A servo motor's body tube, 12,000 a year, must hold the wound stator against 6.4 N m at 107 °C, carry off its heat, and join two end pieces 104.5 mm apart. Measured from the front end, with angles anticlockwise from horizontal as seen from the rear, the steel stator is 50.1 mm across from 21 to 86.8 mm, and on its front lies a ring of insulators 48.4 mm across with a 1.2 mm base, where two 2.66 mm posts at radius 22.8 mm, 10° either side of 180°, reach 6 mm ahead of the steel and can set its angle. Each end piece enters with a 49.99 mm spigot 5.5 mm long and an O-ring, and is clocked by a 2 × 8 mm spring pin, half in the tube, at radius 27.9 mm and 20°; four M4 bolts run right through on a 57 mm circle at 59°, M5 screw heads 8.5 mm across need room on a 63 mm circle at 45°, and the whole must stay within a 58 mm square.

The section is the same from end to end, so I extrude it in 6063-T6, which conducts heat well, and saw it to length. The profile is a cross: the arms hold the bolts, and hollows 8.9 mm across clear the screw heads. The wall between hollow and bore is 2 mm, and about 1.3 mm is left beside the bolt holes. The four 4.3 mm bolt holes come with the profile, which saves drilling 104.5 mm deep.

Boring to 50 H7 makes the stator 0.075 to 0.1 mm tight, so the tube goes on hot. At 107 °C about 0.05 mm of that is lost to expansion, and the rest still grips.

The raw hollow is 49 mm across. Where the boring stops, its edge makes a shoulder for the stator. An extruded rib 5.8 mm wide is left ahead of it and stands between the two posts. Both ends have a tapered lead-in for the O-rings, and a blind 2 mm hole that grips the pin.

The part in FreeCAD (millimetres):

```python
"""Stator housing."""

import math
import FreeCAD as App
import Part
from FreeCAD import Vector

BODY_LENGTH = 155.5
STOCK = 0.5  # how far the cuts run past the tube's ends, and the front bore past its spigot
TOOL_R = 0.2  # root of turned shoulders
BREAK = 0.3
FLANGE_T = 7
MOUNT_CIRCLE = 63
TIE_CIRCLE, TIE_ANGLE = 57, 59
TIE_HOLE = 4.3
BORE = 50  # H7
SPIGOT_L = 5.5
SPIGOT_LEAD = 0.8
DOWEL_D = 2
DOWEL_R = 27.9
DOWEL_ANGLE = 20
DOWEL_DEPTH = 4.5
ARM, REACH = 18.2, 28.8
EDGE_R, HOLLOW_R = 1.5, 3
HEAD_ROOM = 8.9  # the tube's hollows clear the mounting screws' heads, ISO 4762 M5
REAR_L, COVER_T = 41, 3
REAR_AT = BODY_LENGTH - COVER_T - REAR_L
HOUSING_L = REAR_AT - FLANGE_T
EXTRUDED_BORE = 49
KEY_W, KEY_TO, KEY_R, KEY_ANGLE = 5.8, 23.2, 0.4, 180  # an extruded rib, left ahead of the stack, that keys the stator
STACK_AT = 28
CAP_D = 48.4
CAP_BASE = 1.2
FLIP = App.Rotation(Vector(1, 0, 0), 180)


def lean(depth, angle):
    return depth * math.tan(math.radians(angle))


def polar(radius, angle):
    return radius * math.cos(math.radians(angle)), radius * math.sin(math.radians(angle))


def joined(spans):
    """A closed wire through (start, middle, end) arcs or (point,) corners, with straight lines between them."""
    edges = []
    for i, span in enumerate(spans):
        if len(span) == 3:
            edges.append(Part.Arc(*span).toShape())
        following = spans[(i + 1) % len(spans)][0]
        if span[-1].distanceToPoint(following) > 1e-6:
            edges.append(Part.LineSegment(span[-1], following).toShape())
    return Part.Wire(edges)


def profile(points):
    """A half section for a revolve about Z, through (r, z) or (r, z, corner radius), with radii at square corners."""
    corners = [Vector(p[0], 0, p[1]) for p in points]
    spans = []
    for i, p in enumerate(points):
        c = corners[i]
        if len(p) == 3:
            u = (corners[i - 1] - c).normalize() * p[2]
            v = (corners[(i + 1) % len(points)] - c).normalize() * p[2]
            spans.append((c + u, c + (u + v) * (1 - math.sqrt(0.5)), c + v))
        else:
            spans.append((c,))
    return Part.Face(joined(spans))


def arcs_outline(arcs):
    """A closed wire in XY through arcs given as (x, y, radius, start angle, end angle)."""
    spans = []
    for x, y, radius, start, end in arcs:
        spans.append(tuple(Vector(x, y, 0) + Vector(*polar(radius, a), 0) for a in (start, (start + end) / 2, end)))
    return joined(spans)


def turned(arcs, angle):
    """The same arcs, turned about the origin."""
    c, s = polar(1, angle)
    return [(x * c - y * s, x * s + y * c, radius, start + angle, end + angle) for x, y, radius, start, end in arcs]


def bore_cut(contour):
    section = profile([(0, contour[0][1]), *contour, (0, contour[-1][1])])
    return section.revolve(Vector(0, 0, 0), Vector(0, 0, 1), 360)


def dowel_hole(d, point):
    """A blind hole for a spring pin, down from z = 0, made by a drill with that point angle."""
    return bore_cut([(d / 2, 0), (d / 2, -DOWEL_DEPTH), (0.01, -DOWEL_DEPTH - lean(d / 2, 90 - point / 2))])


DOWEL_AT = polar(DOWEL_R, DOWEL_ANGLE)


def housing_bore(face, way, depth, inside):
    """A bore for a spigot or the stator, with the O-ring's lead-in."""
    r = BORE / 2
    return [(r + lean(SPIGOT_LEAD + STOCK, 20), face - way * STOCK), (r, face + way * SPIGOT_LEAD), (r, face + way * depth, TOOL_R), (inside, face + way * depth)]


KEY_END, KEY_CLEAR = STACK_AT - CAP_BASE - BREAK - FLANGE_T, CAP_D / 2 + TOOL_R
FRONT_BORE_CONTOUR = housing_bore(0, 1, SPIGOT_L + STOCK, KEY_TO - BREAK)
STATOR_BORE_CONTOUR = [*housing_bore(HOUSING_L, -1, REAR_AT - STACK_AT + TOOL_R, KEY_CLEAR), (KEY_CLEAR, KEY_END, TOOL_R), (KEY_TO - BREAK, KEY_END)]


def extruded_bore():
    """The tube's hollow, with the key that stands between the stator's two posts."""
    r = EXTRUDED_BORE / 2
    tip_x, tip_y = KEY_TO + KEY_R, KEY_W / 2 - KEY_R
    root_y = KEY_W / 2 + KEY_R
    root_x = math.sqrt((r - KEY_R) ** 2 - root_y ** 2)
    a = math.degrees(math.atan2(root_y, root_x))
    return arcs_outline(turned([
        (tip_x, tip_y, KEY_R, 180, 90),
        (root_x, root_y, KEY_R, -90, a),
        (0, 0, r, a, 360 - a),
        (root_x, -root_y, KEY_R, -a, 90),
        (tip_x, -tip_y, KEY_R, 270, 180),
    ], KEY_ANGLE))


def tube_section():
    """The extruded profile. Its hollows are arcs about the mounting holes."""
    corner = polar(MOUNT_CIRCLE / 2, 45)[0]
    # centre of the round between an arm's side and the hollow
    round_y = ARM - HOLLOW_R
    round_x = corner + math.sqrt((HEAD_ROOM / 2 + HOLLOW_R) ** 2 - (corner - round_y) ** 2)
    a = math.degrees(math.atan2(corner - round_y, corner - round_x))
    quarter = [
        (REACH - EDGE_R, ARM - EDGE_R, EDGE_R, 0, 90),
        (round_x, round_y, HOLLOW_R, 90, a),
        (corner, corner, HEAD_ROOM / 2, a + 180, 270 - a),
        (round_y, round_x, HOLLOW_R, 90 - a, 0),
        (ARM - EDGE_R, REACH - EDGE_R, EDGE_R, 0, 90),
    ]
    wires = [arcs_outline([arc for i in range(4) for arc in turned(quarter, 90 * i)]), extruded_bore()]
    for i in range(4):
        centre = Vector(*polar(TIE_CIRCLE / 2, TIE_ANGLE + 90 * i), 0)
        wires.append(Part.Wire(Part.makeCircle(TIE_HOLE / 2, centre)))
    return Part.makeFace(wires, "Part::FaceMakerBullseye")


housing = tube_section().extrude(Vector(0, 0, HOUSING_L))
housing = housing.cut(bore_cut(FRONT_BORE_CONTOUR))
housing = housing.cut(bore_cut(STATOR_BORE_CONTOUR))
for place in (App.Placement(Vector(*DOWEL_AT, 0), FLIP), App.Placement(Vector(*DOWEL_AT, HOUSING_L), App.Rotation())):
    housing = housing.cut(dowel_hole(DOWEL_D, 118).transformed(place.toMatrix()))

result = housing.removeSplitter()
Part.show(result)
```
